Please design the fixed core of a drone's outrunner motor. It holds the stator and both shaft bearings. Datum: its underside, on the shaft's axis.

- Below lies a 2 mm plate. Four M3 threads enter 4 mm from it, at (±12.5, 0) and (0, ±16). Cooling air comes through 7 mm holes at (±9, ±12.5).
- Two bearings, 13 mm outside and 5 mm wide, sit flush with heights 0 and 23.
- The stator has a 16 mm bore and stands from 7 to 21 mm; it is bonded on. Its coils hang down to 5 mm, between radii 12 and 19.
- Three motor leads drop at x = 18, y = 0 and ±4.
- The spinning ring, 47 mm across, comes down to 5.5 mm.

The shaft lifts the lower bearing with 25 N, and the stator reacts 0.5 N m. It works outdoors. We need 2,400 a year.

The two bearings must share one axis, so both seats are bored in a single chucking. That makes this a turned part, in aluminium 6061, which also leads heat out of the stator.

A tube of 15.96 mm fits the stator's bore with room for glue. At the upper seat its wall is 1.5 mm. Between the two seats the bore narrows to 11 mm, which leaves a 1 mm shoulder at each bearing; the lower one takes the 25 N of thrust. A collar 19 mm across sets the stator at its height of 7 mm.

The flange is 42 mm across and 4 mm thick. That uses the whole 4 mm of screw, and still leaves 1 mm to the coils and 1.5 mm to the spinning ring. Turned over, it is drilled and tapped, and gets the four 7 mm air holes and a 13 mm wide notch, open to the rim, for the leads.

CAD program (CadQuery, mm):

```python
"""Motor base."""

import cadquery as cq


def corners(x, y):
    return [(i * x, j * y) for i in (1, -1) for j in (-1, 1)]


MOTOR_SCREWS, MOTOR_SPACERS = [(12.5, 0), (-12.5, 0)], [(0, 16), (0, -16)]  # motor feet, M3 at 25 and 32
LEAD_NOTCH = (12, 13)
LEAD_NOTCH_X = 21.8
BASE_VENTS = corners(9, 12.5)
BASE_VENT = 7
BASE_D = 42
BASE_FLANGE = 4
BASE_HIGH = 23
STATOR_BORE = 16
STATOR_Z = 7
BEARING = (4, 13, 5)
BEARING_SEAT = BEARING[1] - 0.01

seat, wide, tube = BEARING_SEAT / 2, BEARING[2], STATOR_BORE / 2 - 0.02

notch = (
    cq.Workplane("XY")
    .box(*LEAD_NOTCH, BASE_FLANGE, centered=(True, True, False))
    .edges("|Z")
    .fillet(2)
    .translate((LEAD_NOTCH_X, 0, 0))
)

base = (
    cq.Workplane("XZ")
    .polyline([
        (seat + 0.3, 0),
        (BASE_D / 2, 0),
        (BASE_D / 2, BASE_FLANGE),
        (tube + 1.5, BASE_FLANGE),
        (tube + 1.5, STATOR_Z),
        (tube, STATOR_Z),
        (tube, BASE_HIGH - 0.3),
        (tube - 0.3, BASE_HIGH),
        (seat + 0.3, BASE_HIGH),
        (seat, BASE_HIGH - 0.3),
        (seat, BASE_HIGH - wide),
        (seat - 1, BASE_HIGH - wide),
        (seat - 1, wide),
        (seat, wide),
        (seat, 0.3),
    ])
    .close()
    .revolve(360, (0, 0, 0), (0, 1, 0))
    .faces("<Z")
    .workplane(origin=(0, 0, 0))
    .pushPoints(MOTOR_SCREWS + MOTOR_SPACERS)
    .hole(3)
    .faces("<Z")
    .workplane(origin=(0, 0, 0))
    .pushPoints(BASE_VENTS)
    .hole(BASE_VENT)
    .cut(notch)
)

result = base
```
